Filler caps get lost in the field. This one, on a drone's spray tank, should stay attached while it is unscrewed and lifted off.

Start from the foot of a round stud in the middle of the cap's top: 10.4 mm in diameter and 2.3 mm high, with a snap-in head of 13 mm over it. The cap turns; the tether doesn't. Its rim is 61 mm from the middle. Four grip ribs, 35 to 52 mm from the middle, rise 1 mm above the stud's foot. The tank has an M4 thread that faces outward, 68 mm from the cap's axis and 53 mm below the stud's foot. To come free the cap rises 24 mm.

It hangs in sun, rain and pesticide, from -10 to 40 °C. We build 2,000 drones a year.

The longest path is with the cap just free: 61 mm from the middle to the rim, then 53 + 24 mm down, 138 mm in all. I make it 160 mm between the holes, so there is slack.

EPDM sheet, 2 mm thick, stays supple in cold and sun. A steel-rule die cuts it flat from uncured sheet, which costs little at this volume: a strap 15 mm wide with an eye of 30 mm. The eye's hole is 10.8 mm, so the stud turns freely in it and the snap-in head keeps it on. The other end has a 4.5 mm hole for the M4 screw.

A flat strap would rub on the grip ribs as the cap turns. Once cured, EPDM springs back from any bend, so the cut strap is vulcanised in a closed hot mould that gives it its shape: it leaves the cap 25 mm from the middle, rises in an arch 28 mm high over ribs and rim, and drops straight to the screw. The slack then stands up out of the way.

The part in CadQuery (millimetres):

```python
"""Cap tether. From the stud in the cap's middle, in a slack arch over its rim and down to the tank: 160 mm, of which the lifted cap needs 138."""

import math
import cadquery as cq


def sin(angle):
    return math.sin(math.radians(angle))


def cos(angle):
    return math.cos(math.radians(angle))


def tan(angle):
    return math.tan(math.radians(angle))


def polar(r, angle):
    return r * cos(angle), r * sin(angle)


M4_CLEAR = 4.5
TANK_TOP = 367
FILLER_Y = 237
FILLER_R = 68
NECK_TOP = 398
CAP_WALL = 2.5
SEAL_T = 2
SEAL_SQUEEZE = 0.4
CAP_ROOF = NECK_TOP + SEAL_T - SEAL_SQUEEZE
TETHER_W, TETHER_T, TETHER_R, TETHER_TAB, TETHER_EYE, TETHER_HOLE = 15, 2, 10, 8, 30, 10.8
TETHER_KNEE, TETHER_SLOPE, TETHER_ARCH = 25, 60, 28


def polygon(points):
    """A sketch through (u, v) or (u, v, corner radius)."""
    sketch = cq.Sketch().polygon([p[:2] for p in points + points[:1]])
    for u, v, *radius in points:
        if radius:
            corner = cq.selectors.NearestToPointSelector((u, v, 0))
            sketch = sketch.reset().vertices(corner).fillet(radius[0])
    return sketch.reset()


TETHER_INSERT = (0, FILLER_Y + FILLER_R + 0.25, TANK_TOP - 16)
CAP_TOP = CAP_WALL
TETHER_Z = CAP_ROOF + CAP_TOP + 2.1
TETHER_REACH, TETHER_DROP = TETHER_INSERT[1] - FILLER_Y, TETHER_Z - TETHER_INSERT[2]


def tether_outline(end):
    """Seen from above, x running along it: a round eye, and a strap as far as end."""
    r, w = TETHER_EYE / 2, TETHER_W / 2
    neck = (r - w * sin(60)) / cos(60)
    return [(end, w), (neck, w), *[(*polar(r / cos(30), a), r - 0.1) for a in (90, 150, 210, 270)], (neck, -w), (end, -w)]


y, z, t, r, high = TETHER_REACH, -TETHER_DROP, TETHER_T, TETHER_R, TETHER_ARCH
knee, crown, lap = TETHER_KNEE, TETHER_KNEE + high / tan(TETHER_SLOPE), t * tan(TETHER_SLOPE / 2)

strap = (
    cq.Workplane("YZ", origin=(-TETHER_W / 2, 0, 0))
    .placeSketch(polygon([
        (0, 0), (knee, 0, r + t), (crown, high, r), (y, high, r), (y, z - TETHER_TAB), (y + t, z - TETHER_TAB),
        (y + t, high + t, r + t), (crown - lap, high + t, r + t), (knee - lap, t, r), (0, t),
    ]))
    .extrude(TETHER_W)
)
eye = (
    cq.Workplane(cq.Plane(origin=(0, 0, 0), xDir=(0, 1, 0), normal=(0, 0, 1)))
    .placeSketch(polygon(tether_outline(TETHER_EYE / 2 + 2.5)))
    .extrude(t)
)
tether = (
    strap.union(eye)
    .cut(cq.Workplane("XY").circle(TETHER_HOLE / 2).extrude(t))
    .cut(cq.Workplane("XZ", origin=(0, y + t, z)).circle(M4_CLEAR / 2).extrude(t))
)

result = tether
```
